- Splits the cooling water of a spot welding gun into two circuits and gathers it again.
- One supply and one return hose arrive from opposite ends. Two hoses leave for the circuits and two come back, all four on the outward face.
- Every hose fitting screws into an M10 × 1 port, 9 mm deep. The largest hoses are 21 mm across.
- It sits flat on a painted 15 mm aluminium plate, which may be tapped where needed.
- Water: 4 bar, 6 L/min in all. Supply and return must not mix.
- Fittings are changed in service, and the outside is often wet.
- Quantity: 300 a year.

Six ports and two passages fit in one block, and 300 a year don't justify a casting. I mill it from brass bar, which cuts freely, doesn't rust, and takes threads that survive repeated fittings. Wet brass corrodes bare aluminium that it touches, so the plate's paint must be whole under the block.

The block is 120 × 38 × 30 mm. A 9 mm gallery is drilled 52 mm deep from each end. The two stop 16 mm apart, so supply and return stay separate without a plug. At 6 L/min the water runs at 1.6 m/s.

Two branches drop into each gallery from the outward face, 17 mm deep. They stand 24 mm apart, which leaves room between 21 mm hoses. The two middle ones are 28 mm apart.

The galleries lie 7 mm to one side of the centre line. On the other side there is solid metal for two 6.6 mm screw holes, 60 mm apart, with 9 mm of wall between hole and water. M6 screws go through the block into the plate.

The part in build123d (millimetres):

```python
"""Manifold."""

from build123d import *

MANIFOLD = (120, 38, 30)
MANIFOLD_SCREWS = [(-30, -10), (30, -10)]
MANIFOLD_PORTS, GALLERY_Y, GALLERY_DEPTH = (-38, -14, 14, 38), 7, 52
PORT_D = 10
PORT_DEPTH = 9
WATERWAY_D = 9
CLEAR = {3: 3.4, 4: 4.5, 5: 5.5, 6: 6.6, 8: 9, 10: 11, 12: 13.5}
UP, DOWN = (Align.CENTER, Align.CENTER, Align.MIN), (Align.CENTER, Align.CENTER, Align.MAX)


def facing(origin, normal, x_dir=None):
    return Location(Plane(origin=origin, z_dir=normal, x_dir=x_dir) if x_dir else Plane(origin=origin, z_dir=normal))


def hole(d, depth):
    Cylinder(d / 2, depth, align=DOWN, mode=Mode.SUBTRACT)


def port(depth):
    hole(PORT_D, PORT_DEPTH)
    hole(WATERWAY_D, depth)


GALLERY_Z, BRANCH_DEPTH = 12, 17
MANIFOLD_ENDS = [facing((turn * MANIFOLD[0] / 2, GALLERY_Y, GALLERY_Z), (turn, 0, 0)) for turn in (1, -1)]
MANIFOLD_BRANCHES = [Pos(x, GALLERY_Y, MANIFOLD[2]) for x in MANIFOLD_PORTS]

with BuildPart() as manifold:
    Box(*MANIFOLD, align=UP)
    with Locations(*MANIFOLD_ENDS):
        port(GALLERY_DEPTH)
    with Locations(*MANIFOLD_BRANCHES):
        port(BRANCH_DEPTH)
    with Locations(*[(x, y, MANIFOLD[2]) for x, y in MANIFOLD_SCREWS]):
        hole(CLEAR[6], MANIFOLD[2])

result = manifold.part
```
